Design the propeller that turns anticlockwise, seen from above, on a 199 g quadcopter for beginners. Two of its four rotors use it: 200,000 a year. Each rotor must hold up 0.49 N in hover. In flight the drive gives at most 8.8 N mm, at 7,600 rpm; when something blocks the rotor, it gives up to about 36 N mm until the motor is cut off after 0.1 s.

Datum is the top of the rotor shaft, which is 3 mm thick with a flat 1.2 mm from its axis over the top 7 mm. An M1.6 × 5 screw, head 3.2 mm across, goes into its end. A ball bearing lies 8.8 mm below the datum; its inner ring, 4.3 mm across, turns with the shaft, and the housing round it stands still. A motor cover rises to 6.5 mm below the datum, from 10 to 18 mm off the axis. The neighbouring rotors are 170 mm away and equally large.

It will hit grass, furniture and fingers, and owners replace it with a small screwdriver.

A large, slow propeller needs the least power, so I go to 146 mm, which leaves 24 mm between neighbouring discs. With a thrust coefficient of about 0.089 it holds 0.49 N near 5,950 rpm, well below the drive's limit.

It will hit things, so it is moulded in polypropylene, which bends and springs back. The two blades are broadest at a radius of 20 mm, with a chord of 18.8 mm pitched at 19°. The pitch eases to about 12° near the tip, and the thickness falls from 1.7 to 0.8 mm. The lowest trailing edge passes 1.6 mm above the motor cover.

The hub rests on the shaft's end and stops 0.3 mm above the bearing. Its foot narrows to 4.3 mm, so if it ever touches, it touches the ring that turns with it. A flat in the bore carries the torque, at about 5 MPa in flight and 20 MPa when a blade is blocked; polypropylene yields at about 30 MPa. The screw's head sits in a 3.6 mm well on a floor 1.4 mm thick, which leaves 3.6 mm of thread in the shaft.

The clockwise rotors take this propeller's mirror image, which fits the same shaft; on the wrong rotor either one pushes down and tips the craft over. Without a mark nothing tells the two apart, so each blade has a letter A on its top, 3 mm high and raised 0.2 mm. An A still reads as an A in a mirror, so I ask the clockwise propeller's designer to put a B in its place. I ask the motor covers' designer for letters to match, 3 mm high: an A on the two covers beside this propeller's rotors and a B on the other two. Those are sunk 0.2 mm, because raised ones would take as much from the 1.6 mm under the blades.

CAD program (FreeCAD, mm):

```python
"""Propeller A. Turns anticlockwise, seen from above. The top of the rotor shaft, the datum, is at z = 48.8, and z points up."""

import math
import FreeCAD as App
import Part
from FreeCAD import Vector

DRAFT = 0.75  # degrees, on the screw's well
END_PLAY = 0.3  # between the hub and the bearing
GEAR_HUB_Z = 12.8
INNER_RING_D = 4.3
COLLAR_TOP = 40
SHAFT_D = 3
SHAFT_Z = GEAR_HUB_Z
SHAFT_L = 36
SHAFT_FLAT = 1.2
SHAFT_FLAT_L = 7
PROP_THREAD = 1.6
BLADE_ROWS = [(1.8, 2.0, 50.2, -2.0, 47.2, 1.7), (4.5, 2.9, 50.4, -2.6, 46.9, 1.6), (7, 4.0, 50.5, -3.8, 46.3, 1.5),
              (9.5, 5.0, 50.6, -7.6, 44.8, 1.4), (13, 5.8, 50.6, -10.3, 44.2, 1.4), (20, 6.5, 50.6, -11.2, 44.4, 1.3),
              (32, 6.3, 50.5, -9.8, 45.5, 1.2), (45, 5.3, 50.3, -7.4, 46.7, 1.1), (58, 3.8, 49.9, -5.0, 47.8, 1.0),
              (66, 2.7, 49.6, -3.7, 48.3, 0.9), (70.5, 2.0, 49.4, -2.9, 48.5, 0.9), (73, 0.5, 49.1, -1.4, 48.8, 0.8)]
BLADE_EDGE, BLADE_CAMBER = 0.6, 0.04
HUB_Z, HUB_TOP, HUB_D, HUB_CAP_D, HUB_CAP_Z, HUB_CAP_TWIST = COLLAR_TOP + END_PLAY, 53.5, 6.2, 7.4, 47.8, 4.6
HUB_WELL_D, HUB_SEAT = 3.6, 50.2
LETTER_X, LETTER_PROUD = 18.5, 0.2  # where the letter's foot stands on the blade, and how far it is raised
ORIGIN, Z_AXIS = Vector(0, 0, 0), Vector(0, 0, 1)


def tan(degrees):
    return math.tan(math.radians(degrees))


def polygon(points):
    """A closed wire through the points."""
    return Part.makePolygon([*points, points[0]])


def blade_stations(count=37):
    """The blade's rows at even steps along its outline, on curves that never overshoot them."""
    steps = [math.dist(a[:5], b[:5]) for a, b in zip(BLADE_ROWS, BLADE_ROWS[1:])]
    rates = [[(v - u) / step for u, v in zip(a, b)] for a, b, step in zip(BLADE_ROWS, BLADE_ROWS[1:], steps)]
    slopes = [rates[0], *([2 * p * q / (p + q) if p * q > 0 else 0 for p, q in zip(a, b)] for a, b in zip(rates, rates[1:])), rates[-1]]
    stations = []
    for i in range(count):
        run, k = i * sum(steps) / (count - 1), 0
        while k < len(steps) - 1 and run > steps[k]:
            run, k = run - steps[k], k + 1
        t, h = run / steps[k], steps[k]
        stations.append([(1 + 2 * t) * (1 - t) ** 2 * a + t * (1 - t) ** 2 * h * p + t * t * (3 - 2 * t) * b + t * t * (t - 1) * h * q
                         for a, b, p, q in zip(BLADE_ROWS[k], BLADE_ROWS[k + 1], slopes[k], slopes[k + 1])])
    return stations


def camber_line(row, rise=0, edge=0):
    """Three points across a blade, from the leading edge to the trailing edge."""
    r, lead_y, lead_z, trail_y, trail_z, _ = row
    crown = BLADE_CAMBER * (lead_y - trail_y) + rise
    return [Vector(r, lead_y, lead_z + edge), Vector(r, (lead_y + trail_y) / 2, (lead_z + trail_z) / 2 + crown), Vector(r, trail_y, trail_z + edge)]


def curve(a, b, c):
    """A parabola from a through b to c."""
    bezier = Part.BezierCurve()
    bezier.setPoles([a, b * 2 - (a + c) * 0.5, c])
    return bezier.toShape()


def blade_section(row):
    back, face = [camber_line(row, side * row[5] / 2, side * BLADE_EDGE / 2) for side in (1, -1)]
    return Part.Wire([curve(*back), Part.makeLine(back[2], face[2]), curve(*face[::-1]), Part.makeLine(face[0], back[0])])


def hub_bores():
    """The screw's well from above, and the shaft's flatted bore from below."""
    shaft_top = SHAFT_Z + SHAFT_L
    well_h = HUB_TOP + 1 - HUB_SEAT
    well = Part.makeCone(HUB_WELL_D / 2, HUB_WELL_D / 2 + well_h * tan(DRAFT), well_h, Vector(0, 0, HUB_SEAT))
    well = well.fuse(Part.makeCylinder(PROP_THREAD / 2 + 0.1, HUB_SEAT - shaft_top, Vector(0, 0, shaft_top)))

    bore = Part.makeCone(SHAFT_D / 2 + 0.09, SHAFT_D / 2, shaft_top - HUB_Z, Vector(0, 0, HUB_Z))
    bore = bore.fuse(Part.makeCone(SHAFT_D / 2 + 0.3, SHAFT_D / 2, 0.5, Vector(0, 0, HUB_Z)))
    flat_h = SHAFT_FLAT_L - 0.5
    flat_y, flat_z = SHAFT_FLAT + 0.07, shaft_top - flat_h
    x = -(SHAFT_D + 1) / 2
    flat = Part.Face(polygon([Vector(x, flat_y, flat_z), Vector(x, SHAFT_D, flat_z),
                              Vector(x, SHAFT_D, shaft_top), Vector(x, flat_y - flat_h * tan(0.55), shaft_top)]))
    return well, bore.cut(flat.extrude(Vector(SHAFT_D + 1, 0, 0)))


def propeller_body():
    """Hub and blades of the anticlockwise propeller."""
    stem, cap = HUB_D / 2, HUB_CAP_D / 2

    foot, rim = Vector(cap + 0.07, 0, HUB_Z + 4), Vector(cap, 0, HUB_SEAT + 0.4)
    top = Vector(HUB_WELL_D / 2 + 0.6, 0, HUB_TOP)
    # the dome's arc runs on smoothly from the cap's side
    inward = (rim - foot).cross(Vector(0, 1, 0)).normalize()
    chord = top - rim
    radius = chord.dot(chord) / (2 * chord.dot(inward))
    centre = rim + inward * radius
    middle = centre + (rim + top - centre * 2).normalize() * radius
    dome = Part.Arc(rim, middle, top).toShape()
    side = Part.makePolygon([top, Vector(0, 0, HUB_TOP), Vector(0, 0, HUB_Z + 4), foot, rim])
    body = Part.Face(Part.Wire([*side.Edges, dome])).revolve(ORIGIN, Z_AXIS, 360)

    ends = []
    for end in (-1, 1):  # the cap's edge follows the roots of the blades
        x = 4 * end
        ends.append(polygon([Vector(x, -4, 0), Vector(x, 4, 0),
                             Vector(x, 4, HUB_CAP_Z + end * HUB_CAP_TWIST), Vector(x, -4, HUB_CAP_Z - end * HUB_CAP_TWIST)]))
    body = body.cut(Part.makeLoft(ends, True, True))

    profile = polygon([Vector(0, 0, HUB_Z), Vector(INNER_RING_D / 2, 0, HUB_Z), Vector(stem - 0.1, 0, HUB_Z + 0.4),
                       Vector(stem + 0.05, 0, HUB_SEAT + 1), Vector(0, 0, HUB_SEAT + 1)])
    body = body.fuse(Part.Face(profile).revolve(ORIGIN, Z_AXIS, 360)).removeSplitter()

    blade = Part.makeLoft([blade_section(row) for row in blade_stations()], True, False, False, 8)
    return body.fuse([blade, blade.rotated(ORIGIN, Z_AXIS, 180)]).removeSplitter()


def letters(body):
    """A letter A on top of each blade, 3 mm high, which follows the blade's curve. The clockwise propeller has a B instead."""
    outline = [(0, -1.5), (3, -0.3), (3, 0.3), (0, 1.5), (0, 1), (0.75, 0.7), (0.75, -0.7), (0, -1)]
    window = [(1.25, -0.5), (2.5, 0), (1.25, 0.5)]
    outer, inner = [Part.Face(polygon([Vector(LETTER_X + x, y, HUB_Z) for x, y in points])).extrude(Vector(0, 0, HUB_TOP - HUB_Z))
                    for points in (outline, window)]
    letter = outer.cut(inner).common(body.translated(Vector(0, 0, LETTER_PROUD))).Solids[0]
    return [letter, letter.rotated(ORIGIN, Z_AXIS, 180)]


propeller = propeller_body()
propeller = propeller.fuse(letters(propeller)).removeSplitter()
for hole in hub_bores():
    propeller = propeller.cut(hole)

result = propeller
Part.show(result)
```
